For the rotor motors of a spraying drone we need the fixed core that carries stator and bearings, 1,800 a year. Heights are in mm above the mounting seat.

The seat is a 4 mm plate, 42 along the arm and 54 across, with clearance for four M4 screws from below, 11 along and 22 across from the centre. Two bearings, 10 x 22 x 6, start at 3 and at 20.5. A wave spring, 21.6 outside and 1.2 high when fitted, pushes the upper one upward. The stator has a 26 bore, starts at 9.5 and is 15 high. Round it turns a magnet ring, 70 outside, whose lower edge is at 6.5. Three 3.2 mm leads leave toward the hub from terminals 23 to 26 from the centre, which together are 10 wide and reach down to 1.

The rotor pulls the shaft up with 97 N, and the shaft bears on the lower bearing's inner ring from below. Peak torque is 3.5 N m. Spray reaches the motor.

Both bearings and the stator must share one axis, so this is a turned part: 6061-T6 bar, anodised.

A disc, 68 mm across and 5.5 thick, stays 1 mm under the magnet ring and holds four M4 threads. From it rises a post to 26.5 mm.

The lower bearing goes in from below against a shoulder at 9 mm. Lift pulls the bearing up, so it presses on metal and not on the adhesive. That seat is 22.04 mm, with room for retaining compound. The upper seat is 22.02 mm, without adhesive, because this bearing has to slide on its spring; the spring stands on a ledge at 19.3 mm. Between the seats the bore narrows to 19.5.

Outside, the stator sits on a shoulder at 9.5 mm and is bonded to a 25.96 mm diameter. Peak torque shears that bond by 3,500 / (13 x π x 26 x 15) = 0.2 MPa. The post's thinnest wall, round the upper bearing, is still 2 mm.

A 12 mm notch in the disc lets the three leads out toward the hub. It reaches in to 20 mm from the centre, which leaves 1 mm to the terminals. If it ended at 22 mm, its 3.2 mm corner radii would leave only 0.1 mm to the corners of the terminals: too little between live copper and metal, and in spray.

CAD program (build123d, mm):

```python
"""Motor base."""

import math
from collections import namedtuple
from build123d import *

CORNER = 3.2
LEAD_IN = 0.5
MOTOR_SCREW = (11, 22)
BASE_D = 68
BASE_T = 5.5
BASE_NOTCH = (12, 20)  # width, and its end from the centre: its rounded corners stay 1 mm clear of the live terminals
STATOR_BORE = 26
STATOR_Z = 9.5
BEARING, BEARING_Z, BEARING_LAND = (10, 22, 6), (3, 20.5), 19.5  # 6900-2RS
BEARING_SPRING = (21.6, 17.8, 0.3, 1.2)  # outside, bore, sheet, working height
PITCH = {3: 0.5, 4: 0.7, 5: 0.8, 8: 1.25}
UP = (Align.CENTER, Align.CENTER, Align.MIN)
Z = Vector(0, 0, 1)
SIDES = (1, -1)


def outline(*corners):
    """A face through corners (x, y), or (x, y, radius) where the corner is rounded."""
    spots, runs = [Vector(*c[:2]) for c in corners], []
    for k, corner in enumerate(corners):
        p, r = spots[k], corner[2] if len(corner) > 2 else 0
        a, b = (spots[k - 1] - p).normalized(), (spots[(k + 1) % len(spots)] - p).normalized()
        half = math.radians(a.get_angle(b)) / 2
        runs.append((p + a * (r / math.tan(half)), p + (a + b).normalized() * (r / math.sin(half) - r), p + b * (r / math.tan(half))) if r else (p, None, p))
    edges = []
    for (start, middle, end), following in zip(runs, runs[1:] + runs[:1]):
        if middle is not None:
            edges.append(Edge.make_three_point_arc(start, middle, end))
        if (following[0] - end).length > 1e-6:
            edges.append(Edge.make_line(end, following[0]))
    face = Face(Wire(edges))
    return face if face.normal_at().Z > 0 else -face


def along_z(face, z0, z1, mode=Mode.ADD):
    extrude(Plane.XY.offset(z0) * face, z1 - z0, dir=Z, mode=mode)


def round_bar(at, way, d, length, mode=Mode.ADD):
    with Locations(Plane(Vector(at), z_dir=way)):
        Cylinder(d / 2, length, align=UP, mode=mode)


def spun(profile, mode=Mode.ADD):
    """Revolves corners (radius, z) about z."""
    revolve(Plane.XZ * outline(*profile), Axis.Z, mode=mode)


Bore = namedtuple("Bore", "at way d depth kind pitch", defaults=("drill", None))
SINK_D = 6.9


def core_of(bore):
    """Diameter and depth of the hole that is drilled before tapping or blind reaming."""
    if bore.kind == "ream blind":
        return round(bore.d - 0.2, 1), bore.depth + 0.6
    pitch = bore.pitch or PITCH[bore.d]
    return round(bore.d - pitch, 1), bore.depth + (2 * pitch if bore.kind == "tap" else 0)


def cut_holes(bores):
    for bore in bores:
        round_bar(bore.at, bore.way, bore.d, bore.depth, Mode.SUBTRACT)
        if bore.kind in ("tap", "ream blind"):
            round_bar(bore.at, bore.way, *core_of(bore), Mode.SUBTRACT)
        if bore.kind in ("sink", "seat"):
            mouth = SINK_D if bore.kind == "sink" else bore.d + 2 * LEAD_IN
            with Locations(Plane(Vector(bore.at), z_dir=bore.way)):
                Cone(mouth / 2, bore.d / 2, (mouth - bore.d) / 2, align=UP, mode=Mode.SUBTRACT)


MOTOR_SCREWS = [(i * MOTOR_SCREW[0], j * MOTOR_SCREW[1]) for i in SIDES for j in SIDES]
BASE_TOP = BEARING_Z[1] + BEARING[2]
BASE_HOLES = [Bore((*p, 0), Z, 4, BASE_T, "tap through") for p in MOTOR_SCREWS]
SEAT_R, STATOR_SEAT_R = (BEARING[1] + 0.04) / 2, (STATOR_BORE - 0.04) / 2  # room for retaining compound
SLIDING_SEAT_R, SPRING_Z = (BEARING[1] + 0.02) / 2, BEARING_Z[1] - BEARING_SPRING[3]  # the upper bearing slides on its wave spring
BASE_OUTSIDE = [(STATOR_SEAT_R - 0.4, BASE_TOP), (STATOR_SEAT_R, BASE_TOP - 0.4), (STATOR_SEAT_R, STATOR_Z), (STATOR_BORE / 2 + 2, STATOR_Z), (STATOR_BORE / 2 + 2, BASE_T),
                (BASE_D / 2 - 0.4, BASE_T), (BASE_D / 2, BASE_T - 0.4), (BASE_D / 2, 0.4), (BASE_D / 2 - 0.4, 0)]
BASE_INSIDE = [(SEAT_R + 0.4, 0), (SEAT_R, 0.4), (SEAT_R, BEARING_Z[0] + BEARING[2]), (BEARING_LAND / 2, BEARING_Z[0] + BEARING[2]), (BEARING_LAND / 2, SPRING_Z), (SLIDING_SEAT_R, SPRING_Z),
               (SLIDING_SEAT_R, BASE_TOP - 0.4), (SLIDING_SEAT_R + 0.4, BASE_TOP)]

with BuildPart() as base:
    spun(BASE_OUTSIDE + BASE_INSIDE)
    along_z(outline(*[(x, k * BASE_NOTCH[0] / 2, r) for x, k, r in ((-40, 1, 0), (-BASE_NOTCH[1], 1, CORNER), (-BASE_NOTCH[1], -1, CORNER), (-40, -1, 0))]), 0, BASE_T, Mode.SUBTRACT)  # way for the phase leads
    cut_holes(BASE_HOLES)

result = base.part
```
